This part joins two crossed carbon hoops at the side of a helium blimp and carries three thruster modules. We need 20 a year.

Datum: the hoops' crossing; x forward, z up, outward is -y.
- Four rod ends, 1.2 mm wide and 0.8 mm thick in y, arrive along ±x and ±z and stop 1.5 mm from the datum. Each is sprung and turns its end with about 20 N·mm.
- Balloon film lies at y = +2.6; leave 1 mm for a soft patch.
- Each module weighs 6 g and is held by two 1.2 mm thread-forming screws that stand 3.35 mm out of its back. Rear: back at z = 1.8, screws at x = -9.25, y = -21 and -29. Front: back at z = -1.8, x = +9.25, same y. Upright: back at x = -1.7, screws at y = -8.25, z = ±4.
- Level modules' centres of mass lie at x = ±28, y = -25.
- Each module has two rows of blowers, 5 mm apart across its centre line. The level boards end at x = ±7.3. The upright module slides in from -y, and its rivet heads reach x = -5.05 at z = ±4.
- Each board has an open 1.5 mm end notch, 1.3 mm off its centre line toward +y (level) or +z (upright). No module may go on upside down.

The rods' spring sets the strength and the modules' overhang sets the stiffness. Twenty a year with sockets on four sides suits laser-sintered PA12.

A cross of 3.2 mm square arms takes the rods in sockets 8.5 mm deep, with 0.4 mm of room for glue. The 20 N·mm becomes a couple of about 3.5 N in each socket, against 1 mm walls. A 1 mm vent from socket to socket clears powder and lets air out of the glue.

A flat fork reaches out to the level modules. Its prongs are 2.2 × 3.2 mm; a 6 g module 22 mm to the side twists one by about 0.4°. The fork is printed flat, so that the prongs bend along the layers. A short stem carries the upright seat between them.

Each seat has two bosses, 2.8 mm across and 3.6 mm high, with pilots drilled to 0.95 mm. Between them a 5.2 mm key passes the board's notch. An inverted board meets the key and stands off, out of the screws' reach.

CAD program (CadQuery, mm):

```python
"""Carrier."""

import cadquery as cq

ROD_T, ROD_W = 0.8, 1.2
ROD_END = 1.5  # from the crossing to the floor of a socket
BLOWER_HOLES = 17
BOARD_T = 0.8
BLOWER_X, BLOWER_Y = 10.25, 12.5
SCREW_X, SCREW_Y = BLOWER_X + BLOWER_HOLES / 2, BLOWER_Y - BLOWER_HOLES / 2
PILOT_D = 0.95
DRILL_STOCK = 0.05
BOSS_D = 2.8
BOSS_H = 3.6
PEG_D = 1.3
KEY_Y, KEY_L, KEY_H = 1.3, 2.6, 5.2  # off centre: a module that is upside down lands on the key, out of the screws' reach
HUB, HUB_REACH = 3.2, 10
SOCKET_PLAY, LEAD_IN = 0.4, 0.3  # room for the glue
VENT_D = 1  # drilled from socket to socket: it clears the powder and lets the glue's air out
LEVEL_X, LEVEL_OUT, LEVEL_Z = 28, 25, 1  # the lifting and the sinking module
UPRIGHT_X, UPRIGHT_OUT = -2.5, 27  # the forward module
FORK_W, FORK_ROOT, PRONG_W = 14, 3, 2.2
LEDGE_T, LEDGE_GAP = 1.6, 10.8  # the gap passes the upright module's rivets


def boss_pair(web_w, web_t):
    """Two screw bosses on a web, for one end of a module; the board lies against z = 0."""
    return (
        cq.Workplane("XY")
        .box(web_w, 2 * SCREW_Y, web_t, centered=(True, True, False))
        .pushPoints([(0, -SCREW_Y), (0, SCREW_Y)])
        .circle(BOSS_D / 2)
        .extrude(BOSS_H)
    )


def module_key():
    """It passes the slot of a module's board and stands between the rows of blowers."""
    return (
        cq.Workplane("XY")
        .center(0, KEY_Y)
        .slot2D(KEY_L, PEG_D)
        .extrude(-KEY_H)
        .edges("<Z")
        .chamfer(LEAD_IN)
    )


def pilot_hole(depth):
    """For a thread-forming screw that enters at z = 0."""
    r = (PILOT_D - DRILL_STOCK) / 2
    return (
        cq.Workplane("XZ")
        .polyline([(0, 0), (r + LEAD_IN, 0), (r, LEAD_IN), (r, depth), (0, depth)])
        .close()
        .revolve(360, (0, 0, 0), (0, 1, 0))
    )


REAR_SEAT = cq.Location((-LEVEL_X, -LEVEL_OUT, LEVEL_Z))
FRONT_SEAT = cq.Location((LEVEL_X, -LEVEL_OUT, -LEVEL_Z), (0, 180, 0))
UPRIGHT_SEAT = cq.Location(cq.Plane((UPRIGHT_X, -UPRIGHT_OUT, 0), xDir=(0, 1, 0), normal=(1, 0, 0)))
BOSS_SEATS = [seat * cq.Location((SCREW_X, 0, BOARD_T)) for seat in (REAR_SEAT, UPRIGHT_SEAT, FRONT_SEAT)]

seat_x, seat_z, inner, outer = LEVEL_X - SCREW_X, LEVEL_Z + BOARD_T, LEDGE_GAP / 2, FORK_W / 2
prong_in, prong_end = outer - PRONG_W, LEVEL_OUT + SCREW_Y / 2

carrier = (
    cq.Workplane("XY")
    .box(2 * HUB_REACH, HUB, HUB)
    .union(cq.Workplane("XY").box(HUB, HUB, 2 * HUB_REACH))
    .polyline([
        (outer, 0), (outer, -prong_end), (prong_in, -prong_end), (prong_in, -FORK_ROOT),
        (-prong_in, -FORK_ROOT), (-prong_in, -prong_end), (-outer, -prong_end), (-outer, 0),
    ])
    .close()
    .extrude(HUB / 2, both=True)
    .moveTo(UPRIGHT_X + BOARD_T, SCREW_X - UPRIGHT_OUT)
    .rect(PRONG_W, UPRIGHT_OUT - SCREW_X, centered=False)  # stem of the upright seat
    .extrude(HUB / 2, both=True)
)

bosses, key = boss_pair(BOSS_D, LEDGE_T).val(), module_key().val()
for seat in BOSS_SEATS:
    carrier = carrier.union(cq.Workplane(obj=bosses.moved(seat)))
    carrier = carrier.union(cq.Workplane(obj=key.moved(seat)))

# a ledge ties each level seat to its prong
ledge = (
    cq.Workplane("XZ", origin=(0, -LEVEL_OUT, 0))
    .polyline([
        (inner, 0), (inner, -seat_z - LEDGE_T), (seat_x, -seat_z - LEDGE_T),
        (seat_x, -seat_z), (outer, -seat_z), (outer, 0),
    ])
    .close()
    .extrude(SCREW_Y / 2, both=True)
)
for turn in (0, 180):
    carrier = carrier.union(ledge.rotate((0, 0, 0), (0, 1, 0), turn))

pilot = pilot_hole(BOSS_H).val()
for seat in BOSS_SEATS:
    for y in (-SCREW_Y, SCREW_Y):
        carrier = carrier.cut(cq.Workplane(obj=pilot.moved(seat * cq.Location((0, y, 0)))))

# sockets for the 0.8 x 1.2 carbon rods
socket_w, socket_t = ROD_W + SOCKET_PLAY, ROD_T + SOCKET_PLAY
socket = cq.Workplane("XY", origin=(0, 0, ROD_END)).rect(socket_w, socket_t).extrude(HUB_REACH - ROD_END)
mouth = (
    cq.Workplane("XY", origin=(0, 0, HUB_REACH - LEAD_IN))
    .rect(socket_w, socket_t)
    .workplane(offset=LEAD_IN)
    .rect(socket_w + 2 * LEAD_IN, socket_t + 2 * LEAD_IN)
    .loft(ruled=True)
)
for turn in (0, 90, 180, 270):
    carrier = carrier.cut(socket.rotate((0, 0, 0), (0, 1, 0), turn))
    carrier = carrier.cut(mouth.rotate((0, 0, 0), (0, 1, 0), turn))

vent = cq.Workplane("XY").circle((VENT_D - DRILL_STOCK) / 2).extrude(HUB_REACH, both=True)
for turn in (0, 90):
    carrier = carrier.cut(vent.rotate((0, 0, 0), (0, 1, 0), turn))

result = carrier
```
